A beam that carries a circuit board lies along the top of a robot's left side rail. Join them with two of these pieces per robot, 1,000 a year.

Datum: an M3 hole in the rail's vertical wall, at the wall's outer face. The upper beam's wall is horizontal, its underside 9 mm above the hole. Its own M3 hole is 10 mm further forward and 1 mm inward of the datum face. Below that wall is a channel 6 mm wide, centred on the same line, from 5 to 9 mm up. The way from rail to channel is an opening straight above the datum hole, one of a row 10 mm apart. It lies 3 to 5 mm up, 2.2 mm out from the face and 6.2 mm long, with soft ribs 5.8 mm apart. M3 × 6 bolts pass piece, 2 mm wall and 2 mm nut.

Allow 15 N upward at the upper hole when someone pulls a plug.

The two holes lie in planes at right angles and 10 mm apart along the beams, so a plain angle can't reach both. I make an L from 2 mm sheet and fold one leg down: the leg passes the opening, 5.9 mm wide, while the foot turns forward and lies in the channel.

The foot has to leave the bend sideways, within the channel's 6 mm. With an inside radius of 1 mm the bend takes 3 mm of that. A notch 2 mm long beside it, 0.5 mm past the bend, leaves a neck 2.45 mm wide. A radius of 2 mm would leave only 1.45 mm. So I take DC01 steel, which stands the tight bend, and plate it with zinc.

The 15 N act about 7 mm from the neck's root: 106 N mm on 2.45 × 2²/6 = 1.6 mm³ is 65 MPa, under half of what this steel yields at. The piece is laser-cut and folded, then both holes are drilled in a jig.

The model, in build123d:

```python
"""Twisted bracket. An L with one leg folded up: it joins two beams that lie on each other with their webs at right angles.

Drawn upside down: z runs down from the underside of the upper beam's wall, x outward and y forward.
The origin lies 9 mm above the datum hole and 2 mm out from the rail wall's outer face.
"""

from build123d import *

BEAM_W = 10
WALL = 2
M3_HOLE = 3.2
STRIP_W, STRIP_T, STRIP_R = 5.9, 2, 1  # nuts and brackets that pass the slots
STRIP_END = 3  # from a bracket's hole to its end
TAB_PITCH = 10  # from the wheels' axle up to the rail's middle
TWIST_STEP, TWIST_R = 10, 1  # twisted bracket: its two holes lie one slot apart; inside radius
TWIST_RELIEF, TWIST_PAST = 2, 0.5  # notch beside its bend
TYRE_D = 43
AXLE_Z = TYRE_D / 2
RAIL_Z = AXLE_Z + TAB_PITCH
DECK_Z = RAIL_Z + BEAM_W
TAB_FACE = WALL / 2 + STRIP_T  # from a beam's middle to the back of a bracket or nut in its slot


def angle_section(plane, flat, rise, radius):
    """A bent strip seen from its edge: the outer corner at the origin, one leg toward -x, the other up."""
    with BuildSketch(plane) as section:
        Polygon((0, 0), (0, rise), (-STRIP_T, rise), (-STRIP_T, STRIP_T), (-flat, STRIP_T), (-flat, 0), align=None)
        fillet(section.vertices().sort_by_distance((0, 0, 0))[0], radius + STRIP_T)
        fillet(section.vertices().sort_by_distance((-STRIP_T, STRIP_T, 0))[0], radius)
    return section.sketch


across, bend = TAB_FACE + STRIP_W / 2, TWIST_R + STRIP_T
hole_z = DECK_Z - WALL / 2 - RAIL_Z
section = angle_section(Plane.XZ, across, hole_z + STRIP_END, TWIST_R)
with BuildPart() as bracket:
    extrude(section, amount=STRIP_W / 2, both=True)
    fillet(bracket.edges().filter_by(Axis.X).group_by(Axis.Z)[-1], STRIP_R)
    with BuildSketch() as foot:
        far, notch = TWIST_STEP + STRIP_END, STRIP_W / 2 + TWIST_RELIEF
        Polygon((-across, STRIP_W / 2), (-bend - TWIST_PAST, STRIP_W / 2), (-bend - TWIST_PAST, notch), (STRIP_W - across, notch), (STRIP_W - across, far), (-across, far), align=None)
        fillet(foot.vertices().group_by(Axis.Y)[-1] + foot.vertices().group_by(Axis.Y)[-2], STRIP_R)
    extrude(amount=STRIP_T)
    with Locations((-TAB_FACE, TWIST_STEP, 0), Location((0, 0, hole_z), (0, 90, 0))):
        Cylinder(M3_HOLE / 2, 2 * STRIP_T, mode=Mode.SUBTRACT)

result = bracket.part
```
